One ear on each side of a horizontal furnace tube fixes it along and about its axis, so that it grows away from this point when hot and puts no load on its gas line. From the axis of the tube, which is stainless 310 and 40 mm outside, a pillar with an M6 thread stands 46 mm to each side, its top 3 mm below axis height; between 21 and 30 mm from the axis the ear passes a slot in the insulation, 22 mm long along the tube and open 4 mm above and below axis height. Tube and fittings weigh an estimated 6 kg, the place lies 104 mm beyond the heated length, the tube is lifted out for cleaning, and 120 ears are needed a year.

The ear stays on the tube and leaves the pillar whenever the tube is cleaned: a weld at one end, a bolt hole at the other. It is a flat laser-cut piece of 3 mm 310, the tube's own steel.

At 3 mm thick it fills the height from pillar top to tube axis, so it meets the tube at its widest. There a straight-cut end leaves at most 0.23 mm to the round surface, and needs no shaping before welding.

It is 20 mm wide, with 1 mm free on each side in the slot, and 35 mm long. The 6.6 mm hole gives the M6 bolt some play, and the outer corners have a 4 mm radius.

If two ears carried all 59 N of weight, each would bend under 29.5 N on 26 mm: 29.5 × 26 / (20 × 3² / 6) = 26 MPa, which is low for this steel.

The part in CadQuery (millimetres):

```python
"""Tube ear. One on each side holds the tube along and about its axis, so that the gas line takes no load; built about its bolt."""

import cadquery as cq

HEAVY = 3.0  # thickness of the ear
CLEAR = {3: 3.4, 4: 4.5, 5: 5.5, 6: 6.6, 8: 9, 14: 14.5, 16: 17.5}  # clearance holes
CORNER = 4  # radius of the outer corners
TUBE_D = 40
ANCHOR_Y = 46
EAR_W = 20
EAR_L = 35

result = (
    cq.Workplane("XY")
    .box(EAR_W, EAR_L, HEAVY, centered=(True, False, False))
    .translate((0, TUBE_D / 2 - ANCHOR_Y, -HEAVY))
    .edges("|Z and >Y")
    .fillet(CORNER)
    .cut(cq.Workplane("XY").circle(CLEAR[6] / 2).extrude(-HEAVY))
)
```
